A six-cylinder diesel engine of about 1,400 kg is lifted by two eyes, one on each end face of its block.

Requirements:
- Each eye takes 7 kN straight up without lasting bend.
- It is held by two M12 bolts, 125 mm to one side of the engine's centre plane, at 350 and 435 mm above the crank's axis.
- On the front face a water pump flange reaches 98 mm to that side and up to 462 mm, with corners of 22 mm radius. The eye passes round it.
- The hook's hole is to lie within 60 mm of the centre plane, so that the engine hangs nearly level, and takes a 28 mm shackle pin.
- One piece serves both ends; 80 a year.

A flat plate does the whole job, so I cut it from 12 mm S235 by laser, with no bend or weld in the load path.

The lower part is a strap 46 mm wide round the bolts. Its inner edge, at 104 mm, clears the pump flange by 6 mm. Above the flange the plate leans inward at 45° and widens to 66 mm. The 32 mm hole sits 48 mm from the centre plane, 120 mm above the upper bolt.

That offset is what loads the plate. At the upper bolt hole, 7 kN × 80 mm = 560 N m on a net section modulus of 3,940 mm³ at the inner edge gives 142 MPa; the direct pull adds 18 MPa. So it stays below the 235 MPa yield, but only by a factor of 1.5. That is thin for lifting gear: a wider strap would be my first change, and the eye should be proof-loaded.

The part in build123d (millimetres):

```python
"""Lifting eye."""

from math import acos, sin, tan
from build123d import *

X, Y, Z = Vector(1, 0, 0), Vector(0, 1, 0), Vector(0, 0, 1)
ADD = Mode.ADD
CUT = Mode.SUBTRACT
EYE_T, EYE_BOLTS = 12, [(125, 350), (125, 435)]
CLEARANCE = {4: 4.5, 5: 5.5, 6: 6.6, 8: 9, 10: 11, 12: 13.5, 16: 17.5, 20: 22}


def rounded(points, radii, closed):
    """A wire through the points, with its corners rounded."""
    points, edges, marks = [Vector(*p) for p in points], [], []
    for k, (p, r) in enumerate(zip(points, radii)):
        if not r or not closed and k in (0, len(points) - 1):
            marks.append((p, None, p))
            continue
        a, b = (points[k - 1] - p).normalized(), (points[(k + 1) % len(points)] - p).normalized()
        half = acos(a.dot(b)) / 2
        marks.append((p + a * (r / tan(half)), p + (a + b).normalized() * (r / sin(half) - r), p + b * (r / tan(half))))
    for k, (start, middle, end) in enumerate(marks):
        if middle is not None:
            edges.append(Edge.make_three_point_arc(start, middle, end))
        following = marks[(k + 1) % len(marks)][0]
        if (closed or k < len(marks) - 1) and (following - end).length > 1e-6:
            edges.append(Edge.make_line(end, following))
    return Wire(edges)


def outline(points):
    return Face(rounded([p[:2] for p in points], [p[2] if len(p) > 2 else 0 for p in points], True))


def station(axis, at):
    return {"X": Plane.YZ.offset(at), "Y": Plane.XZ.offset(-at), "Z": Plane.XY.offset(at)}[axis]


def prism(axis, span, *sections, mode=ADD):
    """Outlines or faces, extruded along an axis."""
    faces = [station(axis, span[0]) * (s if isinstance(s, Face) else outline(s)) for s in sections]
    extrude(faces, span[1] - span[0], dir={"X": X, "Y": Y, "Z": Z}[axis], mode=mode)


def disc(d, at=(0, 0), bore=0):
    return Pos(*at) * Face(Wire.make_circle(d / 2), [Wire.make_circle(bore / 2)] if bore else [])


def boss(axis, span, d, *centres, bore=0, mode=ADD):
    """Cylinders or tubes along an axis."""
    prism(axis, span, *[disc(d, c, bore) for c in centres or [(0, 0)]], mode=mode)


def drill(axis, span, d, *centres):
    boss(axis, span, d, *centres, mode=CUT)


with BuildPart() as p:
    prism("X", (0, EYE_T), [(104, 330, 10), (150, 330, 10), (150, 500, 40), (48, 602, 30), (1, 555, 30), (104, 452, 20)])
    drill("X", (0, EYE_T), 32, (48, 555))
    drill("X", (0, EYE_T), CLEARANCE[12], *EYE_BOLTS)

result = p.part
```
